If a robot's swivel overruns its software limit, a steel dog runs along an arc groove and must be caught softly at either end. We need the cushion for the groove's end.

All radii are from the swivel axis. The groove lies between 59.5 and 75 mm, is 7.5 mm deep and has 4.5 mm corner radii. The dog is 12 mm wide along the groove, spans radii 60 to 74 mm and runs 0.5 mm above the floor. At first contact its middle is 14° short of the groove's end.

The drive can push with 78 N m, which is about 1.2 kN at the dog. Contact is rare. Some grease may be about. The same cushion serves both ends, turned over, which makes 800 a year.

Rubber needs somewhere to go when it is squeezed, so the buffer doesn't fill its groove. It spans radii 60.25 to 74.25 mm, which leaves 0.75 mm on each side, and at 6 mm thick it lies 1.5 mm below the groove's rim.

It runs the full 14° back to the groove's end, less half the dog's width. Its front is a straight face 6 mm from the dog's middle line, so the dog's flat flank lands on it squarely. The rear corners are rounded by 3.75 mm to follow the groove.

At full drive, 1.2 kN on a contact of about 14 × 5.5 mm is about 16 MPa. The rubber then bulges into its free room and becomes nearly solid. It softens the first touch; the groove's end still takes the push.

NBR stands grease. A flat shape is laser cut from 6 mm sheet, can be turned over for the other end, and is glued in.

The part in CadQuery (millimetres):

```python
"""Swivel buffer."""

import math
import cadquery as cq


def polar(radius, angle):
    t = math.radians(angle)
    return (radius * math.cos(t), radius * math.sin(t))


DOG_W = 12
DOG_PLAY = 0.5
BLOCK_W = 14
GROOVE_R, BUFFER_ROOM = 4.5, 0.75  # a buffer has this room to swell on each side

J1_STOP_R = 60  # the dog runs between this radius and BLOCK_W further out
J1_PAD = 14  # the groove runs on by this angle
BUFFER_T = 6


def sector(inner, outer, start, end):
    middle = (start + end) / 2
    return (
        cq.Workplane("XY")
        .moveTo(*polar(inner, start))
        .lineTo(*polar(outer, start))
        .threePointArc(polar(outer, middle), polar(outer, end))
        .lineTo(*polar(inner, end))
        .threePointArc(polar(inner, middle), polar(inner, start))
        .close()
    )


def groove_radii(inner, outer):
    return inner - DOG_PLAY, outer + 2 * DOG_PLAY


inner, outer = groove_radii(J1_STOP_R, J1_STOP_R + BLOCK_W)
pad = (
    sector(inner + BUFFER_ROOM, outer - BUFFER_ROOM, 0, J1_PAD)
    .extrude(BUFFER_T)
    .edges("|Z")
    .filter(lambda e: e.Center().y > 1)
    .fillet(GROOVE_R - BUFFER_ROOM)
    .cut(cq.Workplane("XY").rect(3 * outer, DOG_W).extrude(BUFFER_T))
)

result = pad
```
